- Couples a plain servo-motor shaft to a gearbox's sun gear. Datum: the face against the sun's teeth; z runs toward the motor.
- Sun: shank 10.04 js5, 10.5 long, with a 0.5 fillet at its root.
- Motor shaft: 19 across, tip at z = 11. The motor's pilot comes to z = 48.
- Ball bearing 30 x 55 x 13 from 8 to 21, inner-ring shoulder 38, with a DIN 471 circlip in front.
- Clamp collar: bore 25, 15 wide, from 29 to 44. It must stay on when slack.
- The circlips on the turning planet pins allow nothing wider than 25 up to z = 2.
- 24.7 N m peak, reversing, 6,000 rpm. Customers may take the motor off and refit it.

One end of this hub must be rigid and the other must squeeze. I turn it from tempered 42CrMo4 bar, which is springy enough for the clamp and strong enough for the press fit, and grind journal and sun seat in one holding so that the sun runs true.

The nose is 21 across, with a 10 mm seat for the shank and a 0.6 lead-in for its fillet. The journal is 30.01 and ends at a 36 shoulder, below the bearing's 38.

Two crossed slits, 2 wide and 23 long, split the motor end into four fingers. They stop in a neck only 2.2 thick, so the fingers bend there and the bearing seat stays round. The bore is 19.03, an easy slide until it is clamped. The collar sits on a 24.98 sleeve, between a 28 bead and a circlip groove, and can't wander when it is loose.

CAD program (OpenSCAD, mm):

```openscad
// Clamping hub. Origin: the face of its nose.

$fn = 96;
eps = 0.01;

LEAD = 0.5;  // lead-in chamfer
RELIEF_W = 1.5;  // run-out for the grinding wheel at a shoulder
RELIEF_DEPTH = 0.2;
OUTPUT_BEARING_W = 17;  // 6207-2RS C4
INPUT_BEARING_BORE = 30;  // 6006-2RS
INPUT_BEARING_W = 13;
JOURNAL_OVER = 0.01;  // k5 under an inner ring
HUB_CLIP_GROOVE = 28.6;  // DIN 471, 30
HUB_CLIP_W = 1.6;
COLLAR_CLIP_GROOVE = 23.9;  // DIN 471, 25
COLLAR_CLIP_W = 1.3;
FLANGE_L = 31;
FRONT_BEARING_AT = -0.5;
WEB_T = 2;
RING_L = 43;
CARRIER_T = 13;
CARRIER_GAP = 0.5;
SUN_W = 21.5;
SHANK_D = 10;
SHANK_L = 10.5;
SEAT_LEAD = 0.6;
NOSE_D = 21;
NOSE_L = 3.5;
HUB_SHOULDER_D = 36;
HUB_SHOULDER_L = 2.5;
NECK_D = 23.5;  // the four fingers bend in the thin neck
NECK_L = 5.5;
BEAD_D = 28;
BEAD_L = 1;
SLEEVE_L = 18;  // the slack collar is captive on it, between the bead and a circlip
MOTOR_SHAFT_D = 19;  // F7 for a motor shaft 19 x 40
MOTOR_SHAFT_PLAY = 0.03;
SLIT_W = 2;
HUB_SLIT_L = 23;
COLLAR_BORE = 25;
COLLAR_W = 15;
COLLAR_PLAY = 0.02;
COLLAR_FLOAT = 0.1;
WALL_T = 3.5;
SPRING_ROOM = 1;  // it gives as the motor shaft warms, and is flat before the hub can reach the planets
WEB_AT = FRONT_BEARING_AT + OUTPUT_BEARING_W;
REAR_BEARING_AT = WEB_AT + WEB_T;
CARRIER_ROOM_AT = REAR_BEARING_AT + OUTPUT_BEARING_W;
CARRIER_AT = CARRIER_ROOM_AT + CARRIER_GAP;
CARRIER_BACK_AT = CARRIER_AT + CARRIER_T;
ADAPTER_AT = FLANGE_L + RING_L;
SPRING_AT = ADAPTER_AT + WALL_T;
INPUT_BEARING_AT = SPRING_AT + SPRING_ROOM;
ADAPTER_CLIP_AT = INPUT_BEARING_AT + INPUT_BEARING_W;
SUN_AT = CARRIER_BACK_AT;
HUB_AT = SUN_AT + SUN_W;
COLLAR_AT = ADAPTER_CLIP_AT + HUB_SHOULDER_L + NECK_L;
COLLAR_CLIP_AT = COLLAR_AT + COLLAR_W + COLLAR_FLOAT;
HUB_L = COLLAR_AT + SLEEVE_L - HUB_AT;

journal = INPUT_BEARING_BORE + JOURNAL_OVER;
sleeve = COLLAR_BORE - COLLAR_PLAY;
bore = MOTOR_SHAFT_D + MOTOR_SHAFT_PLAY;
relief = INPUT_BEARING_BORE - 2 * RELIEF_DEPTH;
clip = INPUT_BEARING_AT - HUB_AT;
shoulder = ADAPTER_CLIP_AT - HUB_AT;
collar = COLLAR_AT - HUB_AT;
neck = shoulder + HUB_SHOULDER_L;
collar_clip = COLLAR_CLIP_AT - HUB_AT;

// Half section of the turned hub: radius, height.
module section() {
    polygon([
        // nose
        [SHANK_D / 2 + SEAT_LEAD, 0],
        [NOSE_D / 2 - LEAD, 0],
        [NOSE_D / 2, LEAD],
        [NOSE_D / 2, NOSE_L],
        // journal, with its circlip groove and grinding relief
        [journal / 2 - LEAD, NOSE_L],
        [journal / 2, NOSE_L + LEAD],
        [journal / 2, clip - HUB_CLIP_W],
        [HUB_CLIP_GROOVE / 2, clip - HUB_CLIP_W],
        [HUB_CLIP_GROOVE / 2, clip],
        [journal / 2, clip],
        [journal / 2, shoulder - RELIEF_W],
        [relief / 2, shoulder - RELIEF_W],
        [relief / 2, shoulder],
        // shoulder
        [HUB_SHOULDER_D / 2, shoulder],
        [HUB_SHOULDER_D / 2, neck - LEAD],
        [HUB_SHOULDER_D / 2 - LEAD, neck],
        // neck and bead
        [NECK_D / 2, neck],
        [NECK_D / 2, collar - BEAD_L],
        [BEAD_D / 2, collar - BEAD_L],
        [BEAD_D / 2, collar],
        // sleeve, with its circlip groove
        [sleeve / 2, collar],
        [sleeve / 2, collar_clip],
        [COLLAR_CLIP_GROOVE / 2, collar_clip],
        [COLLAR_CLIP_GROOVE / 2, collar_clip + COLLAR_CLIP_W],
        [sleeve / 2, collar_clip + COLLAR_CLIP_W],
        [sleeve / 2, HUB_L - LEAD],
        [sleeve / 2 - LEAD, HUB_L],
        // bore for the motor shaft
        [bore / 2 + LEAD, HUB_L],
        [bore / 2, HUB_L - LEAD],
        [bore / 2, SHANK_L],
        // seat of the shank
        [SHANK_D / 2, SHANK_L],
        [SHANK_D / 2, SEAT_LEAD]
    ]);
}

module hub() {
    difference() {
        rotate_extrude() section();
        for (a = [0, 90])
            rotate([0, 0, a])
                translate([-SLIT_W / 2, -HUB_SHOULDER_D / 2, HUB_L - HUB_SLIT_L])
                    cube([SLIT_W, HUB_SHOULDER_D, HUB_SLIT_L + eps]);
    }
}

hub();
```
